Two of these tie the vehicle's lower hull to its upper one, and a steering foil turns round each. Measure from the middle of its length.

Hull blocks have their faces at ±351.5 mm. Each has a 24 H7 socket 60 mm deep, then a 20.2 mm hole through the last 20 mm, with an M20 x 1.5 thin nut (10 mm high) outside. The foil's plastic bushes, 24 mm bore, run at ±286 to ±307 mm. The foil is 27 mm wide inside. An 11 mm power cable must pass from hull to hull on the same axis; its plugs are wired on afterwards.

Worst case: the vehicle is on its side and snatched at 2 g, which puts 590 N on each piece at the lower hull's axis, 743 mm from the upper block's face. Salt water throughout. Make 12 a year.

Bending decides this part: 590 N x 743 mm = 438 N m at the socket's mouth. The sockets fix the outside at 24 mm, and the cable asks for a hole. A 14 mm bore leaves 1.5 mm round the cable and a section modulus of 1,190 mm³, so the stress is 368 MPa. Annealed 316 would yield. Duplex 2205, with 450 MPa proof stress, holds and stands sea water.

I start from drawn tube and turn both ends. The full diameter runs to the socket's floor, so the 20 mm threaded end isn't what bends. Its shoulder bears on that floor: at 50 N m the nut pulls about 12.5 kN, or 116 MPa on the shoulder.

The outside is ground to 23.95 mm for sockets and bushes. Two flats, 22 mm across at mid-length, hold the part while its first nut is tightened. The whole piece is 890 mm long and is passivated.

CAD program (CadQuery, mm):

```python
"""Spar."""

import cadquery as cq

EDGE = 0.5  # lead-in chamfer
POD_SPACING = 783
SPAR_D = 24
SPAR_BORE = 14
SPAR_SEAT = 20
SPAR_THREAD_L = 13.5
SPAR_GROUND = SPAR_D - 0.05
SPAR_FLATS = (22, 20)
SPAR_SOCKET = 60  # the full tube bends in this socket; its shoulder bears on the floor with 120 MPa when the nut has its 50 N m
BLOCK_H = 80
SPAR_FREE = (POD_SPACING - BLOCK_H) / 2
SPAR_SHOULDER, SPAR_END = SPAR_FREE + SPAR_SOCKET, SPAR_FREE + BLOCK_H + SPAR_THREAD_L


def flats(across, z0, z1):
    """The room of two spanner flats that face +y and -y."""
    return (
        cq.Workplane("XY", origin=(0, 0, (z0 + z1) / 2))
        .pushPoints([(0, side * across) for side in (1, -1)])
        .box(2 * across, across, z1 - z0)
    )


seat = SPAR_SEAT - 0.03
seats = cq.Workplane("XY").cylinder(2 * SPAR_END, seat / 2).edges("%CIRCLE").chamfer(1)

result = (
    cq.Workplane("XY")
    .cylinder(2 * SPAR_SHOULDER, SPAR_GROUND / 2)
    .edges("%CIRCLE")
    .chamfer(0.3)
    .union(seats)
    .faces(">Z")
    .workplane(origin=(0, 0, 0))
    .hole(SPAR_BORE)
    .edges(cq.selectors.RadiusNthSelector(0))
    .chamfer(EDGE)
    .cut(flats(SPAR_FLATS[0], -SPAR_FLATS[1] / 2, SPAR_FLATS[1] / 2))
)
```
